Holds a hot plate up off the sheet-metal floor of a bench heater; four share the load.

- Gap from floor to plate underside: 15.95 mm.
- An M4 screw comes up through a 5.5 mm hole in the floor, passes through this part and threads into the plate.
- The insulation board round it has a 9.5 mm hole.
- Load: a quarter of a 5 kg well, plus the clamp of the screw, taken as 1.5 kN at most. Always in compression.
- The plate reaches about 135 °C with the floor some 110 K cooler, and no more than 2 W may pass through each part.
- The plate slides outward about 0.3 mm as it heats.
- 6,000 a year.

Heat decides the material. A steel ring of this size would pass about 16 W; steatite, at about 2.5 W/m·K, passes 2.5 × 47.7e-6 / 0.016 × 110 = 0.8 W. It also keeps its height under clamp and heat, where a plastic would creep.

The shape is a plain ring, 9 mm outside, 4.5 mm bore and 15.95 mm high. It has no undercuts or steps, so it can be dry-pressed along its axis and fired, which suits 6,000 a year.

Ceramic is weak in tension, so the screw goes straight through and only squeezes it: 1,500 N on 47.7 mm² is 31 MPa, low for steatite in compression. The bore is loose on the M4 screw and the outside is loose in the board, so neither firing tolerance nor the plate's growth wedges it.

The model, in build123d:

```python
"""Spacer."""

from build123d import *

HEIGHT = 86
FOOT_H = 8
BLOCK_H = 51
CHASSIS_T = 1.52
FLOOR = FOOT_H + CHASSIS_T
CLEAR = {3: 3.4, 4: 4.5}
PLATE_T = 9.53
PLATE_TOP = HEIGHT - BLOCK_H
PLATE_Z = PLATE_TOP - PLATE_T
SPACER_D = 9
SPACER_H = PLATE_Z - FLOOR
UP = (Align.CENTER, Align.CENTER, Align.MIN)
outside = SPACER_D
bore = CLEAR[4]
height = SPACER_H

with BuildPart() as ring:
    Cylinder(outside / 2, height, align=UP)
    Hole(bore / 2)

result = ring.part
```
